This part joins a drone's two folding blades to its motor, whose top is a 42 mm round pad with four M4 threads on a 30 mm circle and an 18 mm shaft head that stands 2 mm proud at the centre and must be kept from rising. Each blade pivots on an M6 x 25 bolt 39 mm from the axis, in line with the other; the bolt comes from above, with 19.6 mm of washers, blade and upper tie bar between its head and this part, and the lowest washer is 20 mm across. At 3,140 rpm each blade pulls outward with about 2.1 kN, shared about equally with the tie bar, and lifts with 91 N some 300 mm beyond its bolt; it works in wet chemical spray, and 800 are made a year.

The worst load is lift and spin together. The lift's moment is 91 × 0.3 = 27 N m. Hub and tie bar take it as a couple about 20 mm apart, which adds 1.3 kN to the hub's 1.05 kN of pull. Over the 18 by 7 mm waist that is 19 MPa. The lift also bends the waist, whose inner end lies 17 mm from the bolt: 91 × 17 = 1,550 N mm on a section modulus of 147 mm³ adds 10.5 MPa, so the peak is about 29 MPa. I choose 7075-T6 for its strong threads and large margin in fatigue. Bare, it would pit in the wet spray, so the hub is anodised.

The hub is 7 mm thick and shaped like a bone: a 42 mm middle that covers the motor's pad, and 24 mm ends that carry the 20 mm washers. Radii of 6 mm join them. Each bolt reaches 5.4 mm into its M6 thread and doesn't come out below.

An 18.1 mm recess, 2 mm deep, centres the hub on the shaft's head. The 12 mm hole through it is smaller than the head, so the hub shuts the shaft in. Recess and bolt threads are milled in one set-up, because an offset between them would unbalance the rotor.

The model, in CadQuery:

```python
"""Prop hub."""

import math
import cadquery as cq

CLEAR = {3: 3.4, 4: 4.5, 5: 5.5, 6: 6.6}
BELL_PAD_D = 42
SHAFT_HEAD_H = 2
HUB_T, HUB_PILOT, HUB_BORE, HUB_PCD, HUB_END_D, BLADE_PIVOT = 7, 18.1, 12, 30, 24, 39
BAR_W = 16


def polar(radius, degrees):
    return radius * math.cos(math.radians(degrees)), radius * math.sin(math.radians(degrees))


def circle_of(count, diameter, start=45):
    return [polar(diameter / 2, start + 360 * k / count) for k in range(count)]


def dog_bone(waist, middle, thickness):
    return (
        cq.Workplane("XY")
        .rect(2 * BLADE_PIVOT, waist)
        .extrude(thickness)
        .pushPoints([(-BLADE_PIVOT, 0), (BLADE_PIVOT, 0)])
        .circle(HUB_END_D / 2)
        .extrude(thickness)
        .pushPoints([(0, 0)])
        .circle(middle / 2)
        .extrude(thickness)
        .edges("|Z")
        .filter(lambda e: abs(abs(e.Center().y) - waist / 2) < 0.01)
        .fillet(6)
    )


hub = (
    dog_bone(BAR_W + 2, BELL_PAD_D, HUB_T)
    .faces("<Z")
    .workplane(origin=(0, 0, 0))
    .cboreHole(HUB_BORE, HUB_PILOT, SHAFT_HEAD_H)
    .pushPoints(circle_of(4, HUB_PCD))
    .hole(CLEAR[4])
    .pushPoints([(-BLADE_PIVOT, 0), (BLADE_PIVOT, 0)])
    .hole(6)
)

result = hub
```
